Knee and ankle of a small robot's right leg each have a drive in the neighbouring part, and the shin only links the two. From the knee axis, which runs side to side, the ankle axis is 28.5 mm lower and parallel. Both housings are 17 mm wide about the leg's middle and 14.5 mm thick. Their horns are 1.5 mm thick with a single 13 mm arm, and start 19.2 mm outboard; 5 mm pins are pressed in inboard, 3.2 mm long in their seats. From outboard, an M2.5 button-head screw goes through the shin into each drive's output. The knee's housing reaches 21.5 mm forward and 10.5 mm back, the ankle's the other way round. The knee moves from 5 degrees past straight to 90 degrees bent, the ankle 45 degrees each way. The housings' short ends sweep a radius of 12 mm at the knee, 14.1 mm with the bar that the leads are tied to, and 11.4 mm at the ankle. Each drive stalls at 0.18 N m and runs warm. Output is 200 a year.

Both horns are outboard, so one 4 mm cheek takes the torque in at the knee and out at the ankle. The inboard cheek, 3.2 mm thick, carries two pins. A single bridge across the front joins them, since the knee bends to the rear.

The bridge is 9 mm high and 3.2 mm thick. Its top edge is 9.75 mm below the knee axis. With the knee 5 degrees past straight, the housing's underside comes to 8.4 mm there and clears it by 1.4 mm. Bent 90 degrees, that underside lies 2.25 mm behind the bridge, and the bar for the leads further still. The ankle's housing sweeps 11.4 mm, and the bridge's nearest corner is 13.6 mm from that axis.

Straight horn pockets would leave only 2 mm between their tips. Leaning both 25 degrees forward makes it 4.1 mm. Each is open at its far end, so the joints slide together before the pins go in.

The cheeks and bridge share a flat front, and the ABS print stands on it. ABS also stands the drives' warmth.

CAD program (CadQuery, mm):

```python
"""Shin right."""

import math
import cadquery as cq

HORN_HUB, HORN_ROOT, HORN_TIP, HORN_REACH, HORN_T = 7, 5.6, 3.8, 13, 1.5
HORN_TOP = 12.2
LEAD_IN = 0.4
SLEEVE_DEPTH = 17
EARS_AT = SLEEVE_DEPTH / 2
CHEEK = 4
IDLER_CHEEK = 3.2
CHEEK_EDGE = 1
FORK_PLAY = 0.5
IDLER_FACE = -EARS_AT - FORK_PLAY
HORN_FACE = HORN_TOP - HORN_T  # from the ears to the face that the horn is let into
DRIVE_FACE = EARS_AT + HORN_FACE
FORK_FROM, FORK_TO = IDLER_FACE - IDLER_CHEEK, DRIVE_FACE + CHEEK
HORN_WEB, HORN_CLEAR, HORN_SINK = 1, 2.8, 5.6
HORN_FIT, HORN_END_PLAY = 0.1, 0.15
PIN_BORE = 5
PIN_SINK = 0.5
SHIN_L, SHIN_R, SHIN_FRONT, SHIN_FLAT, SHIN_WAIST, SHIN_EDGE = 28.5, 6.7, 12.7, 18, 1, 1.6
SHIN_BRIDGE_H, SHIN_BRIDGE_T, SHIN_BLEND, SHIN_HORN_LEAN = 9, 3.2, 1, 25


def sin(degrees):
    return math.sin(math.radians(degrees))


def cos(degrees):
    return math.cos(math.radians(degrees))


X = cq.Vector(1, 0, 0)


def ears(centre, out, along):
    """The plane of a servo's ears, from its sleeve's middle: z along the output, x toward the lead or along the horn."""
    return cq.Plane(cq.Vector(centre) + out * EARS_AT, xDir=along, normal=out)


def tangent(point, centre, radius, turn):
    """Where a line from the point touches the circle; turn 1 goes anticlockwise round it."""
    dx, dy = point[0] - centre[0], point[1] - centre[1]
    angle = math.atan2(dy, dx) + turn * math.acos(radius / math.hypot(dx, dy))
    return centre[0] + radius * math.cos(angle), centre[1] + radius * math.sin(angle)


def horn_seat():
    """The horn's pocket, open to the cheek's tip, its screw's hole, and the idler's bore in line."""
    outer = HORN_FACE + CHEEK
    tip = HORN_REACH - HORN_TIP / 2 + HORN_END_PLAY
    root_y, tip_y = HORN_ROOT / 2 + HORN_FIT, HORN_TIP / 2 + HORN_FIT
    mouth = HORN_HUB / 2 + HORN_FIT
    pocket = (
        cq.Workplane("XY", origin=(0, 0, HORN_FACE))
        .circle(mouth)
        .extrude(HORN_T)
        .polyline([(0, -root_y), (tip, -tip_y), (tip, tip_y), (0, root_y)])
        .close()
        .extrude(HORN_T)
        .moveTo(tip, 0)
        .circle(tip_y)
        .extrude(HORN_T)
        # flared way in for the hub
        .polyline([(0, -mouth), (0, mouth), (-HORN_REACH, mouth + 2 * LEAD_IN), (-HORN_REACH, -mouth - 2 * LEAD_IN)])
        .close()
        .extrude(HORN_T)
    )
    screw = (
        cq.Workplane("XY", origin=(0, 0, outer))
        .circle(HORN_CLEAR / 2)
        .extrude(-CHEEK)
        .moveTo(0, 0)
        .circle(HORN_SINK / 2)
        .extrude(-(CHEEK - HORN_T - HORN_WEB))
    )
    low = FORK_FROM - EARS_AT
    high = low + IDLER_CHEEK
    bore = (
        cq.Workplane("XZ")
        .polyline([
            (0, low),
            (PIN_BORE / 2 + PIN_SINK, low),
            (PIN_BORE / 2, low + PIN_SINK),
            (PIN_BORE / 2, high - LEAD_IN),
            (PIN_BORE / 2 + LEAD_IN, high),  # the pin's barb comes out here
            (0, high),
        ])
        .close()
        .revolve(360, (0, 0), (0, 1))
    )
    return pocket.union(screw).union(bore)


KNEE_HORN = ears((0, 0, 0), X, cq.Vector(0, -sin(SHIN_HORN_LEAN), -cos(SHIN_HORN_LEAN)))
ANKLE_HORN = ears((0, 0, -SHIN_L), X, cq.Vector(0, -sin(SHIN_HORN_LEAN), cos(SHIN_HORN_LEAN)))


def shin_bridge():
    """It widens into the cheeks, and its long edges are rounded."""
    span, middle = DRIVE_FACE - IDLER_FACE, ((DRIVE_FACE + IDLER_FACE) / 2, -SHIN_L / 2)
    gaps = (
        cq.Workplane("XZ", origin=(middle[0], -SHIN_FRONT, middle[1]))
        .rarray(1, 2 * SHIN_BRIDGE_H, 1, 2)
        .rect(span, SHIN_BRIDGE_H)
        .extrude(-SHIN_BRIDGE_T)
        .edges("|Y")
        .fillet(SHIN_BLEND)
    )
    return (
        cq.Workplane("XZ", origin=(middle[0], -SHIN_FRONT, middle[1]))
        .rect(span + 2 * (IDLER_CHEEK - SHIN_EDGE), SHIN_BRIDGE_H + 4 * SHIN_BLEND)
        .extrude(-SHIN_BRIDGE_T)
        .cut(gaps)
        .faces("|Y")
        .edges()
        .filter(lambda e: abs(e.Center().x - middle[0]) < span / 2 + 0.1)
        .fillet(CHEEK_EDGE)
    )


def make_shin_left():
    mid = -SHIN_L / 2
    flat = (-SHIN_FRONT, mid + SHIN_FLAT / 2)
    waist = (SHIN_R ** 2 - SHIN_WAIST ** 2 - mid ** 2) / (-2 * (SHIN_R + SHIN_WAIST))  # radius of the hollow that touches both eyes
    lean = math.degrees(math.atan2(-mid, waist - SHIN_WAIST))
    front, rear = tangent(flat, (0, 0), SHIN_R, -1), (SHIN_R * cos(lean), -SHIN_R * sin(lean))
    front_2, rear_2, flat_2 = ((y, -SHIN_L - z) for y, z in (front, rear, flat))
    part = (
        cq.Workplane("YZ", origin=(FORK_FROM, 0, 0))
        .moveTo(*front)
        .lineTo(*flat)
        .lineTo(*flat_2)
        .lineTo(*front_2)
        .threePointArc((0, -SHIN_L - SHIN_R), rear_2)
        .threePointArc((-SHIN_WAIST, mid), rear)
        .threePointArc((0, SHIN_R), front)
        .close()
        .extrude(FORK_TO - FORK_FROM)
        .edges("|X")
        .edges("<Y")
        .fillet(4)
        .faces("<X or >X")
        .edges()
        .fillet(SHIN_EDGE)
    )
    gap = (
        cq.Workplane("XY")
        .box(DRIVE_FACE - IDLER_FACE, 2 * SHIN_L, 2 * SHIN_L, centered=(False, True, True))
        .translate((IDLER_FACE, 0, mid))
    )
    part = part.cut(gap).union(shin_bridge())
    seat = horn_seat().val()
    for plane in (KNEE_HORN, ANKLE_HORN):
        part = part.cut(cq.Workplane(obj=seat.moved(plane.location)))
    return part


left = make_shin_left()

result = left.mirror("YZ")
```
